A free-running 2 mm steel axle, smooth all along, passes through 2.2 mm holes in a toy car's wooden frame. Something on the axle outside each frame face must stop it from wandering sideways. There are 25 mm of free axle between frame and wheel hub on each side. The part turns with the axle and may touch the wood. It carries no drive torque, only light side knocks. Pupils push it along the axle by hand to the place they want, and must be able to move it again. Two go on each car, 40,000 a year in all.

The part has to grip a smooth rod, yet slide when pushed. A soft sleeve does this without a screw. I mould it in low-density polyethylene, which stretches over the axle and rubs lightly on wood.

The bore is 1.92 mm, 0.08 mm tight on the 2 mm axle, and 4 mm of length gives it hold while using little of the free 25 mm. The outside is 5 mm, so the end face covers the 2.2 mm hole with more than a millimetre to spare all round and can't be drawn in.

Both ends of the bore have a 0.3 mm lead-in, so a pupil can start it either way round. The outside has one degree of draft, for the mould.

The model, in build123d:

```python
"""Collar."""

import math
from build123d import *

LEAD_IN = 0.3  # at both ends of the bore
DRAFT = 1  # of the mouldings
COLLAR_D = 5
COLLAR_L = 4
COLLAR_BORE = 1.92  # soft, and 0.08 tight on the axle
UP = (Align.CENTER, Align.CENTER, Align.MIN)


def lean(height):
    """What a moulded wall of this height gives way by its draft."""
    return height * math.tan(math.radians(DRAFT))


def bore_section(d, start, end, both=False):
    """Half section of a bore along z, to be revolved, with a lead-in at its start or at both ends."""
    mouth = [(d / 2, end - LEAD_IN), (d / 2 + LEAD_IN, end)] if both else [(d / 2, end)]
    with BuildSketch(Plane.XZ, mode=Mode.PRIVATE) as section:
        Polygon((0, start), (d / 2 + LEAD_IN, start), (d / 2, start + LEAD_IN), *mouth, (0, end), align=None)
    return section.sketch


d = COLLAR_D
length = COLLAR_L
bore = COLLAR_BORE

with BuildPart(mode=Mode.PRIVATE) as part:
    Cone(d / 2, d / 2 - lean(length), length, align=UP)
    revolve(bore_section(bore, 0, length, both=True), Axis.Z, mode=Mode.SUBTRACT)

result = part.part
```
